A vertical thruster's motor housing stands in the middle of a water tunnel. Two of these pieces hold it there, one ahead and one astern; 60 are needed a year.

Requirements, with radii from the common centreline:
- Inner neighbour: the housing, a 6061 tube of 35 mm outside diameter with a 7 mm hole in its side.
- Outer neighbour: the tunnel, 6061, with a 70 mm bore and a 2 mm wall. A 14 mm window in that wall faces the housing's hole at the same height, and is the only access for joining the two from outside.
- Through the one astern, three motor wires in a 6.8 mm guide pass from the housing to the window; the one ahead passes air.
- Water at 1.5 MPa around it, air in the passage, so both ends must be tight.
- Carries about 10 N of thrust and 0.12 N m of motor torque.
- It stands in the propeller's stream and should block little of it.

Thrust and torque are small. What shapes this piece is the wire passage, the two joints and the water that has to get past. I mill it from 6061, so that it welds to both neighbours, with its ends cut to their curves: 17.5 mm radius at the housing, and 34.95 at the tunnel for a slip fit in the 70 mm bore.

A 7 mm hole runs straight through for the guide. At the housing the strut is only 11 mm wide, which leaves about 2 mm of wall beside the hole and keeps the stream open. Towards the tunnel it widens to a foot about 18 mm wide, and it is 18 mm high throughout. The foot therefore overlaps the 14 mm window by about 2 mm on every side. That rim closes the window and gives the weld something to hold when it is laid from outside.

The model, in CadQuery:

```python
"""Strut."""

import cadquery as cq

TUNNEL_D = 74
TUNNEL_BORE = 70
STRUT_W = 11
STRUT_FOOT = 18.5
STRUT_H = 18
WIRE_HOLE = 7
POD_D = 35

half = [(STRUT_W / 2, POD_D / 2 - 1), (STRUT_FOOT / 2, TUNNEL_BORE / 2)]
outline = half + [(-x, y) for x, y in reversed(half)]

wedge = cq.Workplane("XY").polyline(outline).close().extrude(STRUT_H)
wire_hole = (
    cq.Workplane("XZ")
    .center(0, STRUT_H / 2)
    .circle(WIRE_HOLE / 2)
    .extrude(-TUNNEL_D)
)

result = (
    cq.Workplane("XY")
    .circle(TUNNEL_BORE / 2 - 0.05)
    .circle(POD_D / 2)
    .extrude(STRUT_H)
    .intersect(wedge)
    .cut(wire_hole)
)
```
